- Four of these hold a small servo motor's housings together, end to end.
- Datum: the motor's mounting face; distances run rearward along the screw.
- M3 thread in an aluminium flange from 0 to 10 mm. The tip must stay behind the mounting face.
- Holes of 3.4 mm run through the other housings to 52.5 mm, where the head seats on aluminium.
- The head's pocket has walls 3.1 mm from the axis and is 3.45 mm deep. It is open to the motor's outside; a flat gasket covers its rear.
- The joints must pass 2.23 N m by friction at about 29 mm radius, and bear 99 N sideways near the rear end.
- Tightened from behind by a power driver; 400,000 a year.

Friction needs 2.23 / 0.029 = 77 N at the joint, or about 510 N of clamp at a coefficient of 0.15. Four screws at 1.5 kN give 6 kN, which also covers the side load. The thread then sees 1500 / 5.03 = 298 MPa, an easy load for boron steel hardened to 30 HRC.

The shank is 52 mm long, so its tip stops 0.5 mm behind the mounting face and uses nearly the whole flange. The thread is 14 mm long and runs 4.5 mm past the flange, so it can't bottom on its run-out.

A 5.5 x 3 mm head clears the pocket's walls by 0.35 mm and stays 0.45 mm below the gasket. It takes a 2.5 mm hexagon key. At 400,000 a year the head is upset and the thread rolled, with no cutting; zinc plating follows.

CAD program (build123d, mm):

```python
"""Tie screw. z = 0 is the seat under the head, 52.5 mm behind the motor's mounting face; z points to the rear."""

import math
from build123d import *

SEAM = 0.4  # chamfer at the tip
TIE_LENGTH = 52
TIE_HEAD_D = 5.5
TIE_HEAD_H = 3
TIE_HEX = 2.5
TIE_HEX_DEEP = 1.6
LEAD = 0.3


def half_section(points, radius=0, rounded=()):
    """A face of (r, z) points, to revolve about z; the corners listed in rounded get the radius."""
    with BuildSketch(Plane.XZ) as section:
        Polygon(*points, align=None)
        if rounded:
            fillet([v for v in section.vertices() if any(math.dist((v.X, v.Y), points[k]) < 1e-6 for k in rounded)], radius)
    return section.sketch


TIE_PROFILE = [(0, -TIE_LENGTH), (1.5 - SEAM, -TIE_LENGTH), (1.5, SEAM - TIE_LENGTH), (1.5, 0), (TIE_HEAD_D / 2, 0),
               (TIE_HEAD_D / 2, TIE_HEAD_H - LEAD), (TIE_HEAD_D / 2 - LEAD, TIE_HEAD_H), (0, TIE_HEAD_H)]

with BuildPart() as screw:
    revolve(half_section(TIE_PROFILE), Axis.Z)
    with BuildSketch(Plane.XY.offset(TIE_HEAD_H)):
        RegularPolygon(TIE_HEX / 2, 6, major_radius=False)
    extrude(amount=-TIE_HEX_DEEP, mode=Mode.SUBTRACT)

result = screw.part
```
